- Hangs one wheel's gearmotor under the floor plate of a small car.
- Datum: wheel axle and car centreline.
- Floor plate: 4 mm thick, underside 31.5 mm above the axle. M3 screws from above, 43 and 67 mm from the centreline, 16 mm either side of the axle.
- Gearmotor:
  - front face 80 mm from the centreline
  - gearbox 37 mm across, shaft 7 mm off its centre
  - six M3 threads, 4 mm deep, evenly spaced on a 31 mm circle round the gearbox's centre, two of them on the line through that centre and the shaft
  - boss round the shaft, 12 mm across, 6 mm long
- A rotating coupling starts 87 mm from the centreline.
- Nothing, gearbox included, may hang more than 23.5 mm below the axle.
- Loads: 110 N upward from the wheel, 114 mm from the centreline; 0.98 N m when the wheel jams.
- 4,800 a year.

The clearance limit decides which way up the gearbox goes. Turned down, it would reach 7 + 18.5 = 25.5 mm below the axle, which is too low. So the hole pattern puts it 7 mm above the shaft. Its top then stays 4 mm under the bracket's foot.

The part is an angle, laser-cut from 2 mm 5052-H32 and folded once. The web ends 16 mm below the axle, with rounded corners. An M3 × 5 screw through 2 mm leaves 3 mm in the motor's 4 mm threads.

The wheel's force acts 36 mm from where the bend leaves the floor plate, 78 mm from the centreline: 110 × 36 = 3,960 N mm. Over the 46 mm wide bend that is 3,960/30.7 = 129 MPa, below the sheet's yield of about 190 MPa. A jam puts 980/(4 × 15.5) = 16 N on each of four motor screws. The 12.4 mm hole centres the motor on its boss. Four clinch nuts in the foot let the floor screws be driven from above.

The part in CadQuery (millimetres):

```python
"""Motor bracket."""

from math import cos, radians, sin
import cadquery as cq

M3_HOLE = 3.4
CLINCH_HOLE = 4.2
WHEEL_D = 97
AXLE_Z = WHEEL_D / 2
MOTOR_X = 80
GEARBOX_OFF = 7
GEARBOX_RING = 31
BOSS_D = 12
MOTOR_SCREWS = [(GEARBOX_RING / 2 * cos(radians(a)), GEARBOX_OFF + GEARBOX_RING / 2 * sin(radians(a))) for a in (30, 150, 210, 330)]
BASE_TOP, BASE_T = 84, 4
BASE_UNDER = BASE_TOP - BASE_T
BRACKET_T, BRACKET_W, BRACKET_FOOT = 2, 46, 44
BRACKET_HOLES = [(x, y) for x in (43, 67) for y in (-16, 16)]  # x from the centreline, y from the axle


def motor_bracket():
    """The foot lies on z = 0 and reaches to -x; the web's outer face is x = 0.

    In the car z points down from the floor plate's underside, x = 0 is 82 mm from the centreline, and the axle runs at y = 0, z = 31.5.
    """
    t = BRACKET_T
    back = 2 * t  # from the sharp outside corner to either end of the bend
    axle = BASE_UNDER - AXLE_Z
    top = axle - GEARBOX_OFF + BRACKET_W / 2

    foot_holes = (
        cq.Workplane("XY")
        .pushPoints([(x - MOTOR_X - t, y) for x, y in BRACKET_HOLES])
        .circle(CLINCH_HOLE / 2)
        .extrude(t)
    )
    web_holes = (
        cq.Workplane("YZ")
        .pushPoints([(x, axle - y) for x, y in MOTOR_SCREWS])
        .circle(M3_HOLE / 2)
        .extrude(-t)
    )
    boss_hole = cq.Workplane("YZ").center(0, axle).circle(BOSS_D / 2 + 0.2).extrude(-t)

    return (
        cq.Workplane("XZ")
        .moveTo(-BRACKET_FOOT - t, 0)
        .lineTo(-back, 0)
        .tangentArcPoint((0, back), relative=False)
        .lineTo(0, top)
        .lineTo(-t, top)
        .lineTo(-t, back)
        .tangentArcPoint((-back, t), relative=False)
        .lineTo(-BRACKET_FOOT - t, t)
        .close()
        .extrude(BRACKET_W / 2, both=True)
        .edges("|Z and <X")
        .fillet(3)
        .edges("|X and >Z")
        .fillet(BRACKET_W / 2 - 3)
        .cut(foot_holes)
        .cut(web_holes)
        .cut(boss_hole)
    )


result = motor_bracket()
```
